Turning inside a rubber stator, this screw pushes adhesive toward a mixer while its own axis circles 0.45 mm off the stator's.

- Stator: two-start slot, 1.8 mm between end centres and 3.82 wide, right-hand lead 9, working length 27.
- Above the stator: a 9 mm chamber, with adhesive flowing past.
- Drive: a 1.8 mm spring wire on the rotor's axis, 5 deep in the upper end, which is crimped onto a flat at the wire's end, 0.2 deep and 3 long, so that the wire can't slip round.
- Torque: 0.35 N m, peaks of 0.6.
- Up to 40 bar below; adhesives may carry fillers.
- Needed: 400 a year.

The slot settles the helix: a 4 mm round section, 0.45 mm off centre, with a lead of 4.5 mm, half the stator's. It is 27 mm long, six turns. At 4 mm it is 0.18 wider than the slot, so the rubber seals on it.

It is turned from 316 stainless, polished and hard chromed, because fillers and rubber both rub on it. The head is masked from the chrome, which would crack under the crimp and shed flakes into the adhesive.

Above the helix is a neck 2.6 mm across and 3.7 long. The helix never comes closer than 1.55 mm to the axis and the neck's radius is 1.3, so the tool can run out there freely. The neck is also the thinnest solid section: 16 x 350 / (π x 2.6³) = 101 MPa at rated torque and 174 MPa at the peaks, so the bar is cold-drawn.

The head is 4 mm across and 6 long. It leaves 1.1 mm of steel round the wire for the crimp, and room for adhesive to pass in the chamber.

The model, in build123d:

```python
"""Rotor."""

from build123d import *

BREAK = 0.3
ECCENTRIC = 0.45
ROTOR_D = 4
STATOR_LEAD = 9
STAGES = 3
ROTOR_LEAD, HELIX_L = STATOR_LEAD / 2, STATOR_LEAD * STAGES
ROTOR_NECK_D = 2.6
ROTOR_NECK_L = 3.7
ROTOR_HEAD_L = 6
ROTOR_L = HELIX_L + ROTOR_NECK_L + ROTOR_HEAD_L
FLEX_D = 1.8
CRIMP_D = 4
SOCKET_L = 5
HANGING = (Align.CENTER, Align.CENTER, Align.MAX)


def outline(plane, *corners):
    """A closed sketch through the corners (x, y), or (x, y, radius) where one is rounded."""
    with BuildSketch() as sketch:
        Polygon(*(corner[:2] for corner in corners), align=None)
        for x, y, radius in (corner for corner in corners if len(corner) == 3):
            fillet(sketch.vertices().sort_by_distance((x, y, 0))[0], radius)
    return plane * sketch.sketch


def half_section(*corners):
    """The sketch of a turned piece through the corners (diameter, z), or (diameter, z, chamfer)."""
    spots, points = [Vector(corner[0] / 2, corner[1]) for corner in corners], []
    for k, (corner, spot) in enumerate(zip(corners, spots)):
        neighbours = (spots[k - 1], spots[(k + 1) % len(spots)])
        points += [spot + (other - spot).normalized() * corner[2] for other in neighbours] if len(corner) == 3 else [spot]
    return outline(Plane.XZ, *((p.X, p.Y) for p in points))


def hole(diameter, depth):
    Cylinder(diameter / 2, depth, align=HANGING, mode=Mode.SUBTRACT)


def twisted(face, rise, angle):
    return Solid.extrude_linear_with_rotation(face, (0, 0, 0), (0, 0, rise), angle)


with BuildSketch() as lobe, Locations((ECCENTRIC, 0)):
    Circle(ROTOR_D / 2)
neck, head = ROTOR_NECK_D, ROTOR_L - ROTOR_HEAD_L
with BuildPart() as rotor:
    with Locations(*((0, 0, k * ROTOR_LEAD) for k in range(2 * STAGES))):
        add(twisted(lobe.face(), ROTOR_LEAD, 360))
    revolve(half_section((0, HELIX_L), (neck, HELIX_L), (neck, head), (CRIMP_D, head), (CRIMP_D, ROTOR_L, BREAK), (0, ROTOR_L)), Axis.Z)
    with Locations((0, 0, ROTOR_L)):
        hole(FLEX_D, SOCKET_L)

result = rotor.part
```
